Two equal insulating slabs, 6,000 a year, lie under and over an incubator's 370 x 363 mm chamber, which is kept at 37 °C in rooms down to 18 °C. The lower one fills the 42 mm between a deck and the chamber's 300 x 280 mm floor heater and carries about 250 N; the upper one has 46 mm and sits against the cabinet's top, and both lie between a front frame that ends 30 mm behind the cabinet's front and a partition at 400 mm, with screw tips reaching in to 230 mm from the centreline. On the middle of each heater sits a thermal cut-out 8 mm wide, 20 mm long and 4 mm high, which opens at 65 °C and has leads to the rear, and the chamber slides in from the front over the lower slab.

Bead foam both insulates and carries the chamber. At 0.035 W/mK, 42 mm of it lets 0.134/0.042 x 0.035 x 19 = 2.1 W through under the chamber. The load of 250 N on the heater's area is only about 3 kPa.

A plain block needs no mould, so it is sawn from plank. One channel is then routed along the middle of one face. It is 16 mm wide and 6 mm deep, which leaves 4 mm on each side of the cut-out and at least 2 mm between it and the channel's floor. The channel runs the full length: the cut-out travels along the front part as the chamber slides in, and its leads leave by the rear part. The upper slab is the same piece turned over.

The slab is 456 mm wide, so its edges stay 2 mm clear of the screw tips. Its length of 368 mm leaves 2 mm behind the front frame when it touches the partition.

CAD program (build123d, mm):

```python
"""Level foam. The origin is the slab's middle, not the cabinet's front; the channel is on top, as in the lower slab."""

from build123d import *

SHEET = 1
TOP = 585
FRAME_RETURN = 30
DECK, PARTITION = 107, 400
FOAM = 42
FOAM_FRONT = FRAME_RETURN + 2
CUT = Mode.SUBTRACT
DOWN = (Align.CENTER, Align.CENTER, Align.MAX)
FOAM_LENGTH = PARTITION - FOAM_FRONT
FOAM_SLABS = {"level": 456, "side": TOP - SHEET - DECK - 2 * FOAM}
CHANNEL = (16, 6)  # for a cut-out and its leads

with BuildPart() as slab:
    Box(FOAM_SLABS["level"], FOAM_LENGTH, FOAM)
    with Locations((0, 0, FOAM / 2)):
        Box(CHANNEL[0], FOAM_LENGTH, CHANNEL[1], align=DOWN, mode=CUT)

result = slab.part
```
